- A robotic thumb's tendons have to pass its swing axis without being dragged as it swings. This part carries one tendon round that axis.
- It sits on a hardened 3.98 mm shaft and must turn on it independently.
- It lies in a slot 2.2 mm wide with smooth metal walls, which are open for 6.2 mm from the shaft's centre.
- Tendon: 0.6 mm braid, one full turn, entering and leaving side by side. On two of the four rollers it goes up to 72° further round, even before the thumb swings. No root under eight tendon diameters.
- Pull: 200 N at full grip. With the thumb swung right over, a tendon can leave up to 162° off the line on which it arrives.
- Four per hand, so 800 a year.

The slot's walls already stand on both sides of the tendon, so flanges would only use up width. The part is a plain roller, 2.1 mm wide, with 0.1 mm of play in the slot. One full turn lays two strands side by side, 1.2 mm in all. The further 72° brings that to 1.3 mm, and the rest is room for them to walk as the thumb swings.

The outside is 5.2 mm, 8.7 tendon diameters. Going down to the permitted 4.8 would thin a wall that is only 0.58 mm over the 4.03 mm bore.

It is turned from phosphor bronze bar, which runs on the hard shaft without a separate bush, and nickel plated. The bore is finished to 4.03 mm after plating, so that bronze and not nickel meets the shaft. Where a tendon leaves at 162°, the load is 2 x 200 x sin 81° = 395 N, or 47 MPa over 3.98 x 2.1 mm. Wear at that load is to be tested.

The part in OpenSCAD (millimetres):

```openscad
// Track idler.

$fn = 96;

SHAFT_RUN = 4.03;
// a plain roller, with the slot's walls for flanges: the longest turn takes 1.3, and walks 0.35 each way
TRACK_IDLER_W = 2.1;
TRACK_IDLER_D = 5.2;

eps = 0.01;

difference() {
    cylinder(d = TRACK_IDLER_D, h = TRACK_IDLER_W, center = true);
    cylinder(d = SHAFT_RUN, h = TRACK_IDLER_W + 2 * eps, center = true);
}
```
